The rear cross frame of a spraying drone ties two beams, two folding arms and two legs together and shelters the power board. Take the middle of its rear face as datum, y forward. Beams 40 mm high, outer faces 326 mm apart, centre at y 88 and rise forward at 16.4 degrees; each has four M5 on a 20 mm square and two 6 mm pins 28 apart. Arm knuckles seat at x ±156, y 27, facing 37 degrees rearward of sideways and 8 up, with M5 at 26 x 56 mm, their middle 3 mm inboard along the seat; cables enter there, along open channels. Leg sockets sit below at x ±169, y 68, each on four M4. The board's M3 holes are 100 x 54 mm apart. M4 pairs at x ±36 hold the battery socket (top, y 74), a camera pole (top, y 25) and a radar (below, y 94); at x 0 the socket's leads need a 25 mm hole at y 74, the radar's a 14 mm one at y 24. A cover uses x ±92, y 100, and its lower lip reaches under the floor as far back as y 101.8. Each arm lifts 287 N, 643 mm beyond its seat. It is hosed daily; 20,000 a year.

So many seats at odd angles favour one casting over a welded or bolted frame. It is a tray in A380, open forward, 338 mm wide and 107 deep, and it draws off its core with 1 degree of draft on top and bottom.

Metal goes where the loads enter. The general wall is 2.5 mm, but the slanted corners under the knuckles have 7 mm. An arm brings 287 x 0.643 = 185 N m there, which over screws 56 mm apart is about 1.6 kN on each of two. Lands 7 mm thick carry the M4 threads in top and floor, and bosses 6 mm high hold the board off the web.

The cable openings in the corners run along the draw, so they need no slides. But each is 22 x 35 mm and nothing closes it round the cables, so a hose can wet the live power board. A bung closed round the cables won't do: the arm draws them through the opening as it folds, and water also comes in under the beams, where the cover is cut away. So the board's designer is asked to seal the board itself: 1 mm of neutral-cure silicone on both sides and over its soldered leads, bare only where the screws clamp it, and its plugs sealed with the same once they are in. The 6 mm bosses leave room for the coat behind the board.

Only the beam seats are milled, 44 mm deep from the open edge, leaving about 5.8 mm of side wall for screws and pins. Two 4 mm holes drain the floor on either side, and powder coating resists the spray. The holes stand at y 97, 2.8 mm clear of the cover's lip; at y 102 it would hide more than half of each. The bay between the floor ribs at x ±36 has no drain, and ribs of full length would shut it in. So both stop at y 100, 4 mm past the radar's threads, and the middle bay empties round their ends.

The model, in CadQuery:

```python
"""Rear frame."""

import math
import cadquery as cq

DRAFT = 1.0
WALL = 2.5
CLEAR = {3: 3.4, 4: 4.5, 5: 5.5, 6: 6.6, 8: 8.5}
BOTH = (1, -1)
REAR_ARM = dict(face=(210, 337, 342), heading=37, rise=8)
KNUCKLE_LENGTH = 68
KNUCKLE_SCREWS = [(y, z) for y in (-16, 10) for z in (28, -28)]
FRAME_FRONT_AT = (0, -347, 478)
FRAME_DEPTH, FRAME_HALF_HEIGHT, FRAME_HALF_WIDTH, FRAME_ROUND = 107, 39, 169, 2.5
FRAME_END_WALL, FRAME_SIDE_WALL, FRAME_LAND = 7, 4.8, 7
BEAM_SEAT = (44, 25)  # depth and half height of the milled seat
BEAM_OUTER = 163
BEAM_SPAN, BEAM_DROP, BEAM_END = 515, 145, 19
BEAM_SLOPE = math.asin(BEAM_DROP / BEAM_SPAN)
BEAM_SCREWS = [(s, t) for s in (-10, 10) for t in (-10, 10)]
BEAM_PINS, BEAM_PIN = [(0, 14), (0, -14)], (6, 12)  # they carry the rotors' lift into the beams
BOSS_HEIGHT = 6
POWER_BOARD_SCREWS = [(x, y) for x in (-50, 50) for y in (27, -27)]
PANEL_SCREW_AT = 100
TOP_RIB_X = 92  # tapped ribs under the top wall
LEG_D = 22
FOOT_X = 205
LEG_LEAN = 7.3
SOCKET_SCREWS = [(-13, 21), (-13, -21), (-32, 11), (-32, -11)]
POLE_AT = (-8, 25)
OUTLET_AT = 74
OUTLET_SCREW = 36


def slope(degrees):
    return math.tan(math.radians(degrees))


# the frame's origin on the aircraft; it stands there turned by 180 degrees about z
REAR_AT = (
    0,
    FRAME_FRONT_AT[1] + 2 * (FRAME_DEPTH - BEAM_END) + BEAM_SPAN * math.cos(BEAM_SLOPE),
    FRAME_FRONT_AT[2] - BEAM_DROP,
)
FRAME_TOP = cq.Plane((0, 0, FRAME_HALF_HEIGHT), (1, 0, 0), (0, -slope(DRAFT), 1))
FRAME_FLOOR = cq.Plane((0, 0, -FRAME_HALF_HEIGHT), (1, 0, 0), (0, slope(DRAFT), 1))
RIM = FRAME_HALF_HEIGHT + FRAME_DEPTH * slope(DRAFT)


def leg_seat(depth):
    """Where the hoop's plane meets the underside of a cross frame, in FRAME_FLOOR."""
    height = REAR_AT[2] + FRAME_FLOOR.toWorldCoords((0, depth, 0)).z
    return FOOT_X - (height - LEG_D / 2) * slope(LEG_LEAN), depth


REAR_LEG = leg_seat(68)


def knuckle_face(k):
    """The plane on which an arm's knuckle sits, facing out along the arm."""
    heading, rise = math.radians(REAR_ARM["heading"]), math.radians(REAR_ARM["rise"])
    x, y, z = REAR_ARM["face"]
    along = cq.Vector(
        k * math.cos(heading) * math.cos(rise),
        -math.sin(heading) * math.cos(rise),
        math.sin(rise),
    )
    across = cq.Vector(k * math.sin(heading), math.cos(heading), 0)
    joint = cq.Vector(k * x, REAR_AT[1] - y, z - REAR_AT[2])
    return cq.Plane(joint - along * KNUCKLE_LENGTH, across, along)


KNUCKLE_FACES = [knuckle_face(k) for k in BOTH]


def beam_spots(pattern):
    """The (y, z) of a beam's screws or pins in a cross frame."""
    c, s = math.cos(BEAM_SLOPE), math.sin(BEAM_SLOPE)
    return [(FRAME_DEPTH - BEAM_END - (u * c + v * s), v * c - u * s) for u, v in pattern]


def drill(plane, points, d, depth):
    """Drilled holes, to a depth along the plane's normal."""
    return cq.Workplane(plane).pushPoints(points).circle(d / 2).extrude(depth)


def frame_body(inside=False):
    """The tray of a cross frame, or the room in it."""
    wall, side, end = (WALL, FRAME_SIDE_WALL, FRAME_END_WALL) if inside else (0, 0, 0)
    back = FRAME_DEPTH + 1 if inside else FRAME_DEPTH

    def high(y):
        return FRAME_HALF_HEIGHT + y * slope(DRAFT) - wall / math.cos(math.radians(DRAFT))

    def wide(y):
        return FRAME_HALF_WIDTH + (y - FRAME_DEPTH) * slope(DRAFT / 2) - side / math.cos(math.radians(DRAFT / 2))

    y0, y1 = -10, FRAME_DEPTH + 10
    plan = (
        cq.Workplane("XY")
        .polyline([(-wide(y0), y0), (wide(y0), y0), (wide(y1), y1), (-wide(y1), y1)])
        .close()
        .extrude(100, both=True)
    )
    tray = (
        cq.Workplane("YZ")
        .polyline([(wall, -high(wall)), (back, -high(back)), (back, high(back)), (wall, high(wall))])
        .close()
        .extrude(200, both=True)
        .intersect(plan)
    )
    for face in KNUCKLE_FACES:
        tray = tray.cut(cq.Workplane(face).workplane(offset=-end).rect(400, 400).extrude(200))
    return tray.edges("not >Y").fillet(FRAME_ROUND - 1 if inside else FRAME_ROUND)


room = frame_body(inside=True)
ribs = [
    (FRAME_TOP, TOP_RIB_X, -1, 112),
    (FRAME_TOP, OUTLET_SCREW, -1, 112),
    (FRAME_FLOOR, OUTLET_SCREW, 1, 100),
]  # water runs round the floor ribs' ends
seat_inner = BEAM_OUTER - 0.4 - FRAME_DEPTH * slope(DRAFT)
seat_high = BEAM_SEAT[1] - 1 + FRAME_DEPTH * slope(DRAFT)
for k in BOTH:
    for wall, x, inward, far in ribs:  # lands for threads
        room = room.cut(
            cq.Workplane(wall)
            .polyline([(k * x - 6.5, -2), (k * x + 6.5, -2), (k * x + 4.5, far), (k * x - 4.5, far)])
            .close()
            .extrude(inward * FRAME_LAND)
        )
    room = room.cut(
        cq.Workplane(FRAME_FLOOR)
        .polyline([(k * 126, -2), (k * 175, -2), (k * 175, 112), (k * 129, 112)])
        .close()
        .extrude(FRAME_LAND)
    )
    room = room.cut(
        cq.Workplane("XZ", origin=(k * (seat_inner + 20), 0, 0))
        .rect(40, 2 * seat_high)
        .extrude(-FRAME_DEPTH - 3, taper=DRAFT)
    )  # the seat of a beam
room = room.cut(
    cq.Workplane("XZ").pushPoints(POWER_BOARD_SCREWS).circle(8.4 / 2).extrude(-WALL - BOSS_HEIGHT, taper=3)
)

frame = frame_body().cut(room)
for face in KNUCKLE_FACES:  # the arms' cables come in here
    x, _, z = face.toWorldCoords((0, 0, -3)).toTuple()
    inner, outer = (math.copysign(edge, x) for edge in (abs(x) - 15, min(abs(x) + 9.5, BEAM_OUTER - 2)))
    frame = frame.cut(
        cq.Workplane("XZ", origin=((inner + outer) / 2, 62, z))
        .placeSketch(cq.Sketch().rect(abs(outer - inner), 35).vertices().fillet(6))
        .extrude(64, taper=DRAFT)
    )
for k in BOTH:
    frame = frame.cut(
        cq.Workplane("XZ", origin=(k * (BEAM_OUTER - 6), FRAME_DEPTH - BEAM_SEAT[0], 0))
        .placeSketch(cq.Sketch().rect(12, 2 * (BEAM_SEAT[1] + 6)).vertices().fillet(5.99))
        .extrude(-BEAM_SEAT[0] - 1)
    )

for face in KNUCKLE_FACES:
    frame = frame.cut(drill(face, KNUCKLE_SCREWS, 5, -11))
for k in BOTH:
    side = cq.Plane.named("YZ", (k * FRAME_HALF_WIDTH, 0, 0))
    frame = frame.cut(drill(side, beam_spots(BEAM_SCREWS), CLEAR[5], -k * 8))
    frame = frame.cut(drill(side, beam_spots(BEAM_PINS), BEAM_PIN[0], -k * 8))

sockets = [(k * (REAR_LEG[0] + x), REAR_LEG[1] + y) for k in BOTH for x, y in SOCKET_SCREWS]
panel_screws = [(k * TOP_RIB_X, PANEL_SCREW_AT) for k in BOTH]
outlet_screws = [(k * OUTLET_SCREW, y) for k in BOTH for y in (OUTLET_AT, POLE_AT[1])]
frame = (
    frame.cut(drill(FRAME_FLOOR, sockets, 4, 10))
    .cut(drill(cq.Plane.named("XY", (0, 0, RIM)), panel_screws, 4, -10))
    .cut(drill(cq.Plane.named("XZ", (0, WALL + BOSS_HEIGHT, 0)), POWER_BOARD_SCREWS, 3, 11))
    .cut(drill(FRAME_TOP, [(0, OUTLET_AT)], 25, -4))
    .cut(drill(FRAME_TOP, outlet_screws, 4, -10))
    .cut(drill(FRAME_FLOOR, [(x, FRAME_DEPTH - 10) for x in (-80, 80)], 4, 4))  # drains, clear of the cover's lip
    .cut(drill(FRAME_FLOOR, [(0, 24)], 14, 4))
    .cut(drill(FRAME_FLOOR, [(k * OUTLET_SCREW, 94) for k in BOTH], 4, 10))
)

result = frame
```
